One of two load arms of a 1,000 kg pallet robot. Datum: x from the robot's front, z from the floor with the arm lowered, y from the arm's own middle, in mm.

- Pallet lane: boards up to z 22, roof at z 120. With a roller on a board the tip rises 29. The lane leaves 105 inward and 250 outward of the arm's middle.
- The arm joins an upright plate at x 844 to 850 and runs from about x 745 to a tip piece at x 1,930.
- A pull rod, 56 wide, runs inside the arm. Ahead of x 838 it rises above the arm's top during the lift.
- A rocker turns on a 20 pin at x 1,490, z 60, between two lugs 12 thick at y ±60, each with two tabs on top, 14 to 36 from the pin. A cross pin in the outer lug is driven out from above; the same part serves left and right.
- The rocker's roller, 80 × 70, rests at x 1,649 with its top at z 80.
- Load: 0.8 kN m bending at the upright, with 27 kN compression.
- −30 °C; 120 a year.

The arm has to be low, stiff and hollow underneath, so it is a channel folded from 6 mm S355, in grade J2 for the cold: 170 mm wide, with its top at z 85 and flanges down to z 24. The tip then rises to 114 under the 120 roof, and the flanges pass 2 mm over the boards.

The section, with its rounded bends, has 1,620 mm² and 11.7 cm³. Bending gives 0.8 kN m/11.7 cm³ = 68 MPa, and the compression 17 MPa.

The top has openings only where something comes through. A 62 mm notch at the root lets the rod rise, with 3 mm on each side. A window 79 mm wide takes the roller, whose top would otherwise touch the underside at z 79.

Four 34 × 12.5 mm slots take the lugs' tabs, so the lugs can be welded from above. They end 5 mm from the bends and would distort in folding, so they are milled afterwards. The 20 mm pivot is reamed after welding. A 6 mm hole over each lug lets a punch reach the cross pin, whichever side the arm is on.

CAD program (OpenSCAD, mm):

```openscad
// Fork. The slots for the rocker lugs' tabs lie near the bends, and are milled after folding.

$fn = 96;
eps = 0.01;

SIDES = [-1, 1];
LUG_T = 12;
FORK_W = 170;
FORK_TOP = 85;
FORK_BOTTOM = 24;
FORK_T = 6;
FORK_BEND = 8;
FORK_X = [745, 1930];
HEEL_X = 850;
HEEL_T = 6;
ROD_SLOT = 31;
HEEL_FACE = HEEL_X - HEEL_T;
LUG_TAB = [14, 36];
LUG_SLOT = [34, LUG_T + 0.5];
ROCKER_PIVOT = [1490, 60];
ROCKER_L = 160;
ROCKER_T = 15;
ROLLER_D = 80;
ROLLER_W = 70;
RING_T = 2;
ROCKER_IN = ROLLER_W / 2 + RING_T + 0.5;
ROCKER_OUT = ROCKER_IN + ROCKER_T;
ROCKER_LUG_Y = ROCKER_OUT + 1.5 + LUG_T / 2;

ROLLER_X = ROCKER_PIVOT[0] + sqrt(pow(ROCKER_L, 2) - pow(ROCKER_PIVOT[1] - ROLLER_D / 2, 2));
LUG_SLOTS = [for (a = SIDES, s = SIDES) [ROCKER_PIVOT[0] + a * (LUG_TAB[0] + LUG_TAB[1]) / 2, s * ROCKER_LUG_Y]];

module area(u0, u1, v0, v1, radius) {
    offset(r = radius)
        translate([u0 + radius, v0 + radius])
            square([u1 - u0 - 2 * radius, v1 - v0 - 2 * radius]);
}

module slot(size) {
    hull()
        for (s = SIDES)
            translate([s * (size[0] - size[1]) / 2, 0])
                circle(d = size[1]);
}

// A rectangle with its top corners rounded.
module arch(half, bottom, top, radius) {
    hull() {
        for (s = SIDES)
            translate([s * (half - radius), top - radius])
                circle(r = radius);
        translate([-half, bottom])
            square([2 * half, 1]);
    }
}

// The section of the bent sheet; FORK_BEND is the inside radius.
module bent() {
    half = FORK_W / 2;
    difference() {
        arch(half, FORK_BOTTOM, FORK_TOP, FORK_BEND + FORK_T);
        arch(half - FORK_T, FORK_BOTTOM - eps, FORK_TOP - FORK_T, FORK_BEND);
    }
}

// Cuts a sketch through the top of the fork.
module top_cut() {
    translate([0, 0, FORK_TOP - FORK_T - eps])
        linear_extrude(FORK_T + 2 * eps)
            children();
}

module fork_blank() {
    difference() {
        translate([FORK_X[0], 0, 0])
            rotate([90, 0, 90])
                linear_extrude(FORK_X[1] - FORK_X[0])
                    bent();
        top_cut() {
            area(FORK_X[0] - 10, HEEL_FACE - 6, -ROD_SLOT, ROD_SLOT, 8);
            area(ROLLER_X - 45, ROLLER_X + 35, -ROCKER_IN - 2, ROCKER_IN + 2, 8);
        }
        translate([ROCKER_PIVOT[0], 0, ROCKER_PIVOT[1]])
            rotate([90, 0, 0])
                cylinder(d = 20, h = FORK_W + 2 * eps, center = true);
        top_cut()
            for (s = SIDES)
                translate([ROCKER_PIVOT[0], s * ROCKER_LUG_Y])
                    circle(d = 6);  // the roll pin is punched out through these
    }
}

difference() {
    fork_blank();
    top_cut()
        for (at = LUG_SLOTS)
            translate(at)
                slot(LUG_SLOT);
}
```
